Frame for a servo's motor, gears, sensor and board, 3,000 a year. Datum: upper joint's middle; x toward lead, z up, mm.

- Body 40x20, joints at z 0 and −22.2. Both neighbours have eight-sided recesses, 38.2x18.2, corners cut 5.1 and rounded 4; the upper one sets gear alignment. 0.6 cord rings seal both.
- M2 screws pass at x ±17.9, y ±7.9.
- Motor: Ø16x20, face z −5, x −9.05; boss Ø6x1.2; screws y ±5.5; pinion Ø3.5 up to z 0.2.
- It drives a Ø14.1 wheel at x −0.8, z −1.2 to −0.2.
- Ø4 pin bush at x −0.8, z −1.5 to −4.9.
- Ø2 pin at x −9.8, z 2 up, in a turning bell, Ø7 inside, Ø15 outside; washer at z 4.6.
- Bearing, bore 6, in a turning hub, x 10, z 0.2 to 3.7: 480 N sideways. The hub is Ø15 up to z 1.9, then a Ø17.6 gear up to z 6.9.
- Sensor below it: face z −5, pilot Ø6x1, shaft Ø4, screws y ±6.2.
- Board 17.7x15.7, top z −21.1, x 0.15 to 17.85; corners cut 4.4 and rounded 2.75 at the lead end, rounded 1.45 at the other.

Nearly every neighbour needs an accurate seat, so I mill the frame from 6061-T6. A casting would still need all of that machining, and 3,000 a year wouldn't repay its die.

A 3.5 mm deck, from z −1.5 to −5, separates gears from motor and sensor. The bearing sits on a 5.99 mm post with a 7 mm shoulder and a 4.2 mm bore for the sensor shaft. At 480 N its foot sees 480 x 3.45 / 29.3 = 57 MPa.

A 6.4 mm hood rises to z 4.6 inside the bell and holds the second pin in 2.3 mm of straight bore, under a 0.3 mm lead-in. It is hollow for the motor pinion, and cut back 0.2 mm clear of the wheel.

The motor's boss locates it in a reamed seat, so its pocket can be an easy 16.3 mm. The upper lip is 1.7 mm high with 0.015 mm of play, because it aligns the gears. The lower one has 0.04. The seal grooves leave 0.48 mm to the neighbour's wall, which squeezes the 0.6 mm cord by a fifth.

The model, in FreeCAD:

```python
"""Middle case."""

import math
import FreeCAD as App
import Part
from FreeCAD import Vector

CASE_L, CASE_W, CASE_R = 40, 20, 1.5
BASE_Z = 0.2  # the servo stands on its screw heads
COVER_H, MIDDLE_H = 5.4, 22.2
SEAM_Z = BASE_Z + COVER_H
JOINT_Z = SEAM_Z + MIDDLE_H
OUTPUT_X = 10
GROOVES, GROOVE_Z, GROOVE_PITCH, GROOVE_W, GROOVE_DEEP = 5, -4.4, 3.3, 1.1, 0.3
GROOVE_LONG, GROOVE_STEP, GROOVE_RUNOUT_R = 15, 2, 8
SCREW_L, SCREW_W = 35.8, 15.8
SCREW_CLEAR = 2.4
WALL, ROOM_CORNER, ROOM_R, LEAD_IN = 0.9, 5.1, 4, 0.3  # eight-sided room inside the screws
LIP_H, LIP_PLAY, LIP_T, LIP_CHAMFER = 1.3, 0.04, 1.4, 0.15  # lip for the cover
REGISTER_H, REGISTER_PLAY = 1.7, 0.015  # lip for the top case, which lines up the bearings and the pins
SEAL_DEEP = 0.48
SEAL_W = 0.8
SEAL_AT = 0.5
CORNER_R = 1.6
FLOOR_Z, UNDER_Z = -1.5, -5  # both faces of the gear deck
HOOD_D, HOOD_H, HOOD_ROOM_D, HOOD_ROOM_Z, WHEEL_ROOM = 6.4, 4.6, 4.2, 0.7, 0.2  # hood over the motor pinion
POST_D, POST_BORE, POST_SHOULDER_Z = 7, 4.2, 0.2  # post for the lower bearing
BAY_X, BAY_W, BAY_LEDGE, BAY_R, BAY_END_R = 0, 16, 0.9, 3.5, 3.2  # electronics bay


class Gear:
    def __init__(self, module, teeth, shift, topped=0):
        self.module = module
        self.teeth = teeth
        self.shift = shift
        self.topped = topped  # modules taken off the tips of a pinion that would end in an edge

    @property
    def pitch(self):
        return self.module * self.teeth

    @property
    def tip(self):
        return self.pitch + 2 * self.module * (1 + self.shift - self.topped)


MOTOR_PINION, WHEEL_1 = Gear(0.3, 9, 0.45, topped=0.1), Gear(0.3, 46, -0.45)
PINION_2, WHEEL_3 = Gear(0.3, 12, 0.5, topped=0.05), Gear(0.3, 48, -0.5)
PINION_3, OUTPUT_WHEEL = Gear(0.4, 11, 0.5, topped=0.05), Gear(0.4, 43, -0.5)
CENTRE_X = OUTPUT_X - (PINION_3.pitch + OUTPUT_WHEEL.pitch) / 2
SECOND_X = CENTRE_X - (PINION_2.pitch + WHEEL_3.pitch) / 2
MOTOR_X = CENTRE_X - (MOTOR_PINION.pitch + WHEEL_1.pitch) / 2
PIN_D = 2
SECOND_PIN_Z = 2
PIN_PILOT, REAM_SHORT = 1.8, 0.5
BUSH_D = 4
BUSH_PILOT = 3.8
END_FLOAT = 0.1
BEARING_BORE = 6
BEARING_W = 3.5
JOURNAL_D = BEARING_BORE - 0.01
POST_TOP = POST_SHOULDER_Z + BEARING_W
MOTOR_POCKET_D = 16.3
MOTOR_BOSS_D = 6
MOTOR_BOSS_H = 1.2
MOTOR_BOSS_PILOT = 5.8
MOTOR_HOLES = 11
POT_HOLES = 12.4
POT_PILOT_D = 6
POT_PILOT_H = 1
SMALL_CLEAR = 1.8
SPOT_D = 3.5
SPOT_DEEP = 0.3
BOARD_Z = 5.7
BOARD_T = 1
CASE_SCREWS = [(sx * SCREW_L / 2, sy * SCREW_W / 2) for sx, sy in ((1, 1), (-1, 1), (-1, -1), (1, -1))]
MOTOR_SCREWS = [(MOTOR_X, side * MOTOR_HOLES / 2) for side in (1, -1)]
POT_SCREWS = [(OUTPUT_X, side * POT_HOLES / 2) for side in (1, -1)]
BOTTOM_Z = -MIDDLE_H
LEDGE_Z = BOARD_Z + BOARD_T - JOINT_Z


def circles_at(part, z, d):
    return [
        e for e in part.Edges
        if isinstance(e.Curve, Part.Circle) and abs(e.Curve.Center.z - z) < 1e-4 and abs(2 * e.Curve.Radius - d) < 1e-4
    ]


def rounded_polygon(corners, radii, z):
    """A face at height z with a radius at each corner."""
    points = [Vector(x, y, z) for x, y in corners]
    arcs = []
    for i, (p, r) in enumerate(zip(points, radii)):
        back = (points[i - 1] - p).normalize()
        ahead = (points[(i + 1) % len(points)] - p).normalize()
        half = back.getAngle(ahead) / 2
        inward = (back + ahead).normalize()
        reach = r / math.tan(half)
        arcs.append(Part.Arc(p + back * reach, p + inward * (r / math.sin(half) - r), p + ahead * reach))
    edges = []
    for i, arc in enumerate(arcs):
        edges.append(Part.LineSegment(arcs[i - 1].EndPoint, arc.StartPoint).toShape())
        edges.append(arc.toShape())
    return Part.Face(Part.Wire(edges))


def octagon(half_l, half_w, corner):
    quarter = [(half_l, half_w - corner), (half_l - corner, half_w)]
    half = quarter + [(-x, y) for x, y in quarter[::-1]]
    return half + [(-x, -y) for x, y in half]


def room_outline(z, inset=0.0):
    """The room inside the case walls and the four screws, drawn in by inset."""
    corner = ROOM_CORNER - inset * (2 - math.sqrt(2))
    corners = octagon(CASE_L / 2 - WALL - inset, CASE_W / 2 - WALL - inset, corner)
    return rounded_polygon(corners, [ROOM_R - inset] * 8, z)


def bay_outline(z, ledge=0.0, near_r=CORNER_R, far_r=None):
    """The electronics bay beside the motor; ledge draws its far end in."""
    side = CASE_W / 2 - WALL - BAY_W / 2
    half_w, corner = BAY_W / 2, ROOM_CORNER - side * (2 - math.sqrt(2))
    far = octagon(CASE_L / 2 - WALL - side - ledge, half_w, corner)
    corners = far[-2:] + far[:2] + [(BAY_X, half_w), (BAY_X, -half_w)]
    return rounded_polygon(corners, [far_r or ROOM_R - side] * 4 + [near_r] * 2, z)


def groove_ends(k):
    """How far groove k, from the top, runs along a long face: from its left end and from its right end."""
    return GROOVE_LONG - k * GROOVE_STEP, GROOVE_LONG - (GROOVES - 1 - k) * GROOVE_STEP


def groove_outline(k, z):
    """Groove k round the -x end; it runs out on the radius of its cutter."""
    left, right = groove_ends(k)
    runout = math.sqrt(GROOVE_RUNOUT_R**2 - (GROOVE_RUNOUT_R - GROOVE_DEEP) ** 2)
    ends = [(left - CASE_L / 2 - runout, -1), (right - CASE_L / 2 - runout, 1)]
    end_x, wall_y = GROOVE_DEEP - CASE_L / 2, CASE_W / 2 - GROOVE_DEEP
    r, cutter_r = CASE_R - GROOVE_DEEP, GROOVE_RUNOUT_R
    bulge = 1 - math.sqrt(0.5)
    halves = []
    for x, side in ends:
        middle_in = Vector(end_x, 0, z)
        corner_1 = Vector(end_x, side * (wall_y - r), z)
        corner_mid = Vector(end_x + r * bulge, side * (wall_y - r * bulge), z)
        corner_2 = Vector(end_x + r, side * wall_y, z)
        runout_1 = Vector(x, side * wall_y, z)
        runout_mid = Vector(x + cutter_r * math.sqrt(0.5), side * (wall_y + cutter_r * bulge), z)
        runout_2 = Vector(x + cutter_r, side * (wall_y + cutter_r), z)
        outside = Vector(-CASE_L, side * (wall_y + cutter_r), z)
        middle_out = Vector(-CASE_L, 0, z)
        halves.append([
            Part.LineSegment(middle_in, corner_1).toShape(),
            Part.Arc(corner_1, corner_mid, corner_2).toShape(),
            Part.LineSegment(corner_2, runout_1).toShape(),
            Part.Arc(runout_1, runout_mid, runout_2).toShape(),
            Part.LineSegment(runout_2, outside).toShape(),
            Part.LineSegment(outside, middle_out).toShape(),
        ])
    return Part.Face(Part.Wire(halves[0] + halves[1][::-1]))


def locating_lip(height, play):  # with its seal groove
    lip = room_outline(0, play).extrude(Vector(0, 0, height))
    lip = lip.makeChamfer(LIP_CHAMFER, [e for e in lip.Edges if e.BoundBox.ZMin > height - 1e-4])
    seal_z = SEAL_AT - SEAL_W / 2
    seal = room_outline(seal_z).extrude(Vector(0, 0, SEAL_W))
    seal = seal.cut(room_outline(seal_z, SEAL_DEEP).extrude(Vector(0, 0, SEAL_W)))
    return lip.cut(seal)


register, lip = locating_lip(REGISTER_H, REGISTER_PLAY), locating_lip(LIP_H, LIP_PLAY)
lip.Placement = App.Placement(Vector(0, 0, BOTTOM_Z), App.Rotation(Vector(1, 0, 0), 180))

case_corners = [(CASE_L / 2, CASE_W / 2), (-CASE_L / 2, CASE_W / 2), (-CASE_L / 2, -CASE_W / 2), (CASE_L / 2, -CASE_W / 2)]
middle = rounded_polygon(case_corners, [CASE_R] * 4, BOTTOM_Z).extrude(Vector(0, 0, MIDDLE_H))
for k in range(GROOVES):
    groove = groove_outline(k, GROOVE_Z - k * GROOVE_PITCH - GROOVE_W / 2).extrude(Vector(0, 0, GROOVE_W))
    middle = middle.cut(groove)
    middle = middle.cut(groove.rotated(Vector(0, 0, 0), Vector(0, 0, 1), 180))
middle = middle.fuse(register).fuse(lip).removeSplitter()

# Gear deck with the hood for pin 2 and the post for the lower bearing
middle = middle.cut(room_outline(FLOOR_Z, LIP_T).extrude(Vector(0, 0, REGISTER_H - FLOOR_Z)))
# The boss for the second pin, cut back to clear wheel 1
hood = Part.makeCylinder(HOOD_D / 2, HOOD_H - FLOOR_Z, Vector(SECOND_X, 0, FLOOR_Z))
hood = hood.cut(Part.makeCylinder(WHEEL_1.tip / 2 + WHEEL_ROOM, HOOD_H - FLOOR_Z, Vector(CENTRE_X, 0, FLOOR_Z)))
middle = middle.fuse(hood)
post_base = Vector(OUTPUT_X, 0, FLOOR_Z)
middle = middle.fuse(Part.makeCylinder(POST_D / 2, POST_SHOULDER_Z - FLOOR_Z, post_base))
middle = middle.fuse(Part.makeCylinder(JOURNAL_D / 2, POST_TOP - FLOOR_Z, post_base))
middle = middle.removeSplitter()
middle = middle.makeChamfer(LEAD_IN, circles_at(middle, POST_TOP, JOURNAL_D))
for x, end, d, pilot in ((CENTRE_X, UNDER_Z - END_FLOAT, BUSH_D, BUSH_PILOT), (SECOND_X, SECOND_PIN_Z, PIN_D, PIN_PILOT)):
    middle = middle.cut(Part.makeCylinder(d / 2, HOOD_H - end, Vector(x, 0, end)))
    middle = middle.cut(Part.makeCylinder(pilot / 2, REAM_SHORT, Vector(x, 0, end - REAM_SHORT)))
middle = middle.makeChamfer(LEAD_IN, circles_at(middle, FLOOR_Z, BUSH_D) + circles_at(middle, HOOD_H, PIN_D))

# Motor pocket and electronics bay, with ledges for the board
motor_seat = Vector(MOTOR_X, 0, UNDER_Z)
middle = middle.cut(Part.makeCylinder(MOTOR_POCKET_D / 2, MIDDLE_H, motor_seat - Vector(0, 0, MIDDLE_H)))
middle = middle.cut(Part.makeCylinder(MOTOR_BOSS_D / 2, MOTOR_BOSS_H + 2 * END_FLOAT, motor_seat))
middle = middle.cut(Part.makeCylinder(MOTOR_BOSS_PILOT / 2, MOTOR_BOSS_H + 2 * END_FLOAT + REAM_SHORT, motor_seat))
middle = middle.cut(Part.makeCylinder(HOOD_ROOM_D / 2, HOOD_ROOM_Z - UNDER_Z, motor_seat))
bay = bay_outline(UNDER_Z, ledge=BAY_LEDGE, near_r=BAY_R, far_r=BAY_END_R)
middle = middle.cut(bay.extrude(Vector(0, 0, -MIDDLE_H)))
middle = middle.cut(bay_outline(LEDGE_Z).extrude(Vector(0, 0, -MIDDLE_H)))
middle = middle.removeSplitter()
lip_face = min(middle.Faces, key=lambda f: f.CenterOfMass.z)
mouths = sorted(lip_face.Wires, key=lambda w: w.BoundBox.DiagonalLength)[:-1]
middle = middle.makeChamfer(LEAD_IN, [edge for mouth in mouths for edge in mouth.Edges])

pot_seat = Vector(OUTPUT_X, 0, UNDER_Z)
middle = middle.cut(Part.makeCylinder(POT_PILOT_D / 2, POT_PILOT_H + 2 * END_FLOAT, pot_seat))
middle = middle.cut(Part.makeCylinder(POST_BORE / 2, POST_TOP - UNDER_Z, pot_seat))
for x, y in MOTOR_SCREWS:
    middle = middle.cut(Part.makeCylinder(SMALL_CLEAR / 2, FLOOR_Z - UNDER_Z, Vector(x, y, UNDER_Z)))
    middle = middle.cut(Part.makeCylinder(SPOT_D / 2, SPOT_DEEP, Vector(x, y, FLOOR_Z - SPOT_DEEP)))
for x, y in POT_SCREWS:
    middle = middle.cut(Part.makeCylinder(0.8, FLOOR_Z - UNDER_Z, Vector(x, y, UNDER_Z)))
for x, y in CASE_SCREWS:
    middle = middle.cut(Part.makeCylinder(SCREW_CLEAR / 2, MIDDLE_H, Vector(x, y, BOTTOM_Z)))

result = middle.removeSplitter()
Part.show(result)
```
